Before a coin cell is crimped, its loose stack must be held central on the lower die, and the holder must give way as the upper die comes down. Heights are from the die block's top.
- Core: a ground stem, 19.92 across and 60 HRC, with its top at 43.5. Its wider foot ends at 12.
- Cell: 19.96 across. At rest it should sit 1.5 mm deep in the holder.
- Upper die: pushes the holder down from 45 to 40, where it meets the sleeve.
- Sleeve: bore 31.25, with a lip from 36 to 40 whose opening is 29.2. The lip keeps the holder in. The sleeve screws on the core's foot, and all heights here are with it screwed down. To limit the height of a CR2016, CR2025 or CR2032 it is set 1.0, 1.9 or 2.6 higher, and the holder rises with it.
- Spring: 25.8 inside, 29 outside, from the core's foot up to height 32. It pushes with 6.5 N at rest and 11 N when compressed.
- The user presses one edge down with a gloved finger to take the cell out, and it must not jam.
- Electrolyte and alcohol reach it. Quantity: 300 a year.

Jamming under one finger decides the shape. The 20 mm bore guides over 22.4 mm of stem, longer than it is wide, with 0.04 clearance a side. Most of that length is a skirt, 25 across, reaching 14 mm below the flange. Fully pressed down, the skirt still clears the core's foot by 1 mm.

The skirt also centres the spring, which bears under the flange. The flange is 31 across and cannot pass the sleeve's 29.2 opening; the 29 mm body above it can, and stands 5 mm proud.

The nest is 20.2 across, 0.12 a side round the can. It is cut 4.6 mm deep, so the cell rests on the core and not on a ledge of the ring, wherever the sleeve is set. A nest 2 mm deep does this only with the sleeve screwed down. At the three raised settings its floor stands 0.5, 1.4 or 2.1 above the core's top, and the can lies on a ledge 0.1 wide or tips into the bore. At 4.6 mm the floor is 3.1 below the core's top with the sleeve screwed down, and still 0.5 below it at the highest setting. The cell sits 1.5 deep with the sleeve screwed down, but 2.5, 3.4 or 4.1 deep at the three settings, which misses the 1.5 asked for. It can still be taken out, as the ring pressed flush with the sleeve lies 0.9 or more below the core's top. To hold 1.5 there too, each setting needs its own ring, 1.0, 1.9 or 2.6 lower above the flange and with the nest 2 deep.

The loads are small, but the ring rubs on a 60 HRC stem and is struck at every stroke. It is turned from D2, hardened to 60 HRC, and ground in bore and nest and on top. D2 is not stainless, and electrolyte can creep into the 0.04 clearance. After a spill the ring must be taken off, and ring and stem washed with alcohol and dried, or rust can make it stick.

CAD program (build123d, mm):

```python
"""Die ring. z = 0 is the flange's underside, 32 above the die block's top when the ring is at rest and the sleeve screwed down."""

from build123d import *

FINE_EDGE = 0.3
ROOT_R = 0.5  # inside corners of hardened pieces
NEST_D = 20.2
RING_D = 29
RING_PROUD = 5
SLEEVE_LIP = 4
RING_FLANGE_D, RING_FLANGE_T, RING_SKIRT_D, RING_SKIRT_L, RING_BORE, NEST_SINK = 31, 4, 25, 14, 20, 4.6  # the nest's floor stays below the core's top with the sleeve 2.6 up
RING_H = RING_FLANGE_T + SLEEVE_LIP + RING_PROUD
UP, DOWN = (Align.CENTER, Align.CENTER, Align.MIN), (Align.CENTER, Align.CENTER, Align.MAX)


def rims(part, *places):
    """The round edges about the z axis at each (diameter, z)."""
    return [e for e in part.edges().filter_by(GeomType.CIRCLE) if any(abs(2 * e.radius - d) < 0.2 and (e.arc_center - Vector(0, 0, z)).length < 0.01 for d, z in places)]


with BuildPart() as ring:
    Cylinder(RING_FLANGE_D / 2, RING_FLANGE_T, align=UP)
    Cylinder(RING_D / 2, RING_H, align=UP)
    Cylinder(RING_SKIRT_D / 2, RING_SKIRT_L, align=DOWN)  # the long guide keeps it from cocking under one finger
    with Locations((0, 0, RING_H)):
        CounterBoreHole(RING_BORE / 2, NEST_D / 2, NEST_SINK)
    chamfer(rims(ring, (NEST_D, RING_H), (RING_D, RING_H), (RING_FLANGE_D, 0), (RING_FLANGE_D, RING_FLANGE_T)), FINE_EDGE)
    chamfer(ring.edges().group_by(Axis.Z)[0], FINE_EDGE)
    fillet(rims(ring, (RING_D, RING_FLANGE_T), (RING_SKIRT_D, 0)), ROOT_R)

result = ring.part
```
